If a drawing machine's gantry overruns, this part must stop it softly at either end of its two 8 mm guide rods. The end wall from which the rod starts is the datum: the gantry's ball bush has to meet the stop when its face is 27.5 mm from that wall, and arrives at 0.2 m/s with up to 0.95 kg behind it. The bush's face is a steel ring from 12.2 to 14.4 mm across, with a seal sunk 0.9 mm inside it that should not take the blow; a space of 6.8 mm radius round the rod's axis is free, the stop must stay put without attention, and 4,000 are used a year.

A sleeve on the rod needs no fixing of its own. I cut it from NBR tube, 27.5 mm long, which places the stop directly.

The bore is 7.5 mm on an 8 mm rod, so the rubber grips by itself. The outside is 13 mm, which the rod stretches to √(13² - 7.5² + 8²) = 13.3 mm: larger than the 12.2 mm seal recess, so it lands on steel, and still inside the free radius of 6.8 mm.

The blow carries 0.5 x 0.95 x 0.2² = 0.019 J. With rubber of about 5 N/mm² and 89 mm² of section, the sleeve has a rate of 16 N/mm and gives about 1.5 mm.

The weak point is the contact ring, only about 0.55 mm wide. In a hard stop the rubber can bulge toward the seal, and this should be tried before release.

CAD program (build123d, mm):

```python
"""Rod buffer."""

from build123d import *

THIN = 1.5
DECK_D = 315
BUSH_L = 45
BEAM_FRONT, BEAM_REAR = 53, 265  # ends of the beam centre's travel
BUSH_Y = (DECK_D - BEAM_FRONT - BEAM_REAR) / 2
BUFFER_D, BUFFER_BORE, BUFFER_L = 13, 7.5, BEAM_FRONT + BUSH_Y - BUSH_L / 2 - THIN
UP = (Align.CENTER, Align.CENTER, Align.MIN)
outer = BUFFER_D
inner = BUFFER_BORE
length = BUFFER_L

with BuildPart() as part:
    Cylinder(outer / 2, length, align=UP)
    Hole(inner / 2)

result = part.part
```
